- Joins a rod end to the tube of a levelling rod, and lets the rod's length be set.
- Datum: the centre of the rod end's ball. The rod end has a female thread M12 x 1.25, 23 mm deep, which opens 50 mm from the datum.
- A jam nut 10.8 mm thick locks against that face.
- The tube is stainless, 20 mm outside and 16 inside. It begins 78 mm from the datum and is joined for good.
- Load: up to 9.7 kN of push or pull in an end-stop crash.
- Dry hall, unpainted.
- 40 a year.

The narrowest neck decides whether stainless will do. Behind the thread I need a relief of 10 mm diameter, and 9,700 N over 78.5 mm² is 124 MPa. 304 bears that, and it welds to the tube, so the stud is turned from 304 bar.

The M12 x 1.25 thread is 31 long. At the nominal length 18 mm sit in the rod end, with 5 more before the thread's bottom. The jam nut takes 10.8 of the rest and leaves about 2.

After the 3 mm relief comes a collar 20 in diameter and 12 long, flush with the tube, so the weld runs between equal edges and away from the thread. A spigot of 15.8 mm, 20 long, centres the tube.

The part in build123d (millimetres):

```python
"""Rod stud. Its thread starts at z = 0, which lies 32 mm from the centre of the rod end's ball at the nominal length; the tube lies toward +Z."""

from build123d import *

LEAD_IN = 0.5
TUBE_D = 20
FORE_WALL, PUSH_WALL = 3, 2  # tube walls: PUSH_WALL is this levelling rod's; FORE_WALL is another rod's and does not shape this stud
TUBE_SPIGOT = 20
PUSH_THREAD = 31
PUSH_RELIEF = 3
PUSH_RELIEF_D = 10
PUSH_COLLAR = 12


def half_section(*points):
    """The half section, as (radius, z), of a piece that is revolved about Z."""
    with BuildSketch(Plane.XZ) as section:
        with BuildLine():
            Polyline(*points, close=True)
        make_face()
    return section.sketch


def shaft_section(z, *steps):
    """Half section of a solid shaft from z upward, by steps of (diameter, length)."""
    points = [(0, z)]
    for d, length in steps:
        points += [(d / 2, z), (d / 2, z + length)]
        z += length
    return half_section(*points, (0, z))


def rims(part, d, *heights):
    """The circular edges of this diameter at these heights."""
    return [e for e in part.edges().filter_by(GeomType.CIRCLE)
            if abs(2 * e.radius - d) < 1e-3 and any(abs(e.arc_center.Z - z) < 1e-3 for z in heights)]


FORE_SPIGOT, PUSH_SPIGOT = [(TUBE_D - 2 * wall - 0.2, TUBE_SPIGOT) for wall in (FORE_WALL, PUSH_WALL)]
m = 12
thread = PUSH_THREAD
relief = (PUSH_RELIEF_D, PUSH_RELIEF)
collar = PUSH_COLLAR
spigot = PUSH_SPIGOT

end = thread + relief[1] + collar + TUBE_SPIGOT
with BuildPart() as part:
    revolve(shaft_section(0, (m, thread), relief, (TUBE_D, collar), spigot), Axis.Z)
    chamfer(rims(part, m, 0), (m - relief[0]) / 2)
    chamfer(rims(part, TUBE_D, thread + relief[1]) + rims(part, spigot[0], end), LEAD_IN)

result = part.part
```
